The drive housing at the back of a benchtop fraction collector needs its upper cover. Positions are from the housing's midline, the side plates' front edges and the base.

- Side plates: outer faces 280 mm apart, 62 deep, 178 high. Each has M3 threads 27 and 47 behind the front edge, 162.5 up.
- Panels 1.2 thick lie on the plates' front and rear edges and end 179.5 up. The cover should continue their faces.
- An arm sticks out forwards. It sweeps from 85 left to 130 right, between 188 and 220 up.
- Moving parts inside reach 228.5 up.
- A technician lifts the cover off with the arm in place.
- A hand may press on top with 50 N. Solvent splashes occur.
- 300 a year.

The cover is a shallow box with a large notch, and 300 a year do not pay for a moulding tool. I cut it from 1.2 mm DC01, fold it, weld and grind the four corner seams, and powder-coat it.

Inside it is 280.6 mm wide, which leaves 0.3 mm a side over the plates. Front and back lie flush with the panels and end 0.4 mm above them. The skirts are 82 mm deep, enough to cover the threads. The top stands at 240 mm, so its inner face clears the drive by 10 mm.

The slot runs from 86.5 left to 131.5 right and up to 222 mm: 1.5 mm beside the arm and 2 mm above it. It is open below, so the hood lifts straight off. To its right only a leg 8.6 mm wide remains, which the welded corner carries.

Above the slot is a band 18 mm high. If it took the 50 N alone over 280 mm, its stress would be 3,500 / 65 = 54 MPa, which mild steel bears.

CAD program (CadQuery, mm):

```python
"""Hood. Its origin lies amid the top's outer face, 240 above the base and 31 behind the side plates' front edges."""

import math

import cadquery as cq

SHEET, BEND_R = 1.2, 1.2  # steel sheet: thickness and inner bend radius
CLEAR = {2: 2.4, 3: 3.4, 4: 4.5}
CASE_W = 280
CASE_D = 62
CASE_H = 240
PANEL_H = 179.5
SEAM, HOOD_PLAY = 0.4, 0.3
HOOD_W, HOOD_D = CASE_W + 2 * (HOOD_PLAY + SHEET), CASE_D + 2 * SHEET
HOOD_FACE_H, HOOD_SKIRT_H = CASE_H - PANEL_H - SEAM, 82
HOOD_SCREW_YS, HOOD_SCREW_Z = (27, 47), 162.5
SLOT_LEFT, SLOT_RIGHT, SLOT_TOP, SLOT_CORNER = -86.5, 131.5, 222, 1


def channel(plane, width, t, r):
    """The section of a folded U, its outer top at v = 0 and its legs ending with the bends."""
    outer = r + t
    flat = width / 2 - outer
    c = math.sqrt(0.5)
    return (
        cq.Workplane(plane)
        .moveTo(-width / 2, -outer)
        .threePointArc((-flat - outer * c, outer * c - outer), (-flat, 0))
        .lineTo(flat, 0)
        .threePointArc((flat + outer * c, outer * c - outer), (width / 2, -outer))
        .lineTo(width / 2 - t, -outer)
        .threePointArc((flat + r * c, r * c - outer), (flat, -t))
        .lineTo(-flat, -t)
        .threePointArc((-flat - r * c, r * c - outer), (t - width / 2, -outer))
        .close()
    )


HOOD_FACE_W = HOOD_W - 2 * SHEET - SEAM

# The four corner seams are TIG-welded and ground before coating, and carry the leg beside the slot; drawn open
outer = BEND_R + SHEET
hood = channel("XZ", HOOD_W, SHEET, BEND_R).extrude(HOOD_D / 2 - outer, both=True)
hood = hood.union(channel("YZ", HOOD_D, SHEET, BEND_R).extrude(HOOD_W / 2 - outer, both=True))

for x in (-HOOD_W / 2, HOOD_W / 2 - SHEET):  # skirts
    hood = hood.union(
        cq.Workplane("YZ")
        .workplane(offset=x)
        .moveTo(0, -(HOOD_SKIRT_H + outer) / 2)
        .rect(HOOD_D, HOOD_SKIRT_H - outer)
        .pushPoints([(y - CASE_D / 2, HOOD_SCREW_Z - CASE_H) for y in HOOD_SCREW_YS])
        .circle(CLEAR[3] / 2)
        .extrude(SHEET)
    )

for offset in (HOOD_D / 2 - SHEET, -HOOD_D / 2):  # front and back
    hood = hood.union(
        cq.Workplane("XZ")
        .workplane(offset=offset)
        .moveTo(0, -(HOOD_FACE_H + outer) / 2)
        .rect(HOOD_FACE_W, HOOD_FACE_H - outer)
        .extrude(SHEET)
    )

# the arm's slot, open downward
slot_top = SLOT_TOP - CASE_H
slot = (
    cq.Workplane("XZ")
    .moveTo((SLOT_LEFT + SLOT_RIGHT) / 2, (slot_top - HOOD_SKIRT_H) / 2)
    .rect(SLOT_RIGHT - SLOT_LEFT, slot_top + HOOD_SKIRT_H)
    .extrude(HOOD_D)
    .edges("|Y")
    .fillet(SLOT_CORNER)
)

result = hood.cut(slot)
```
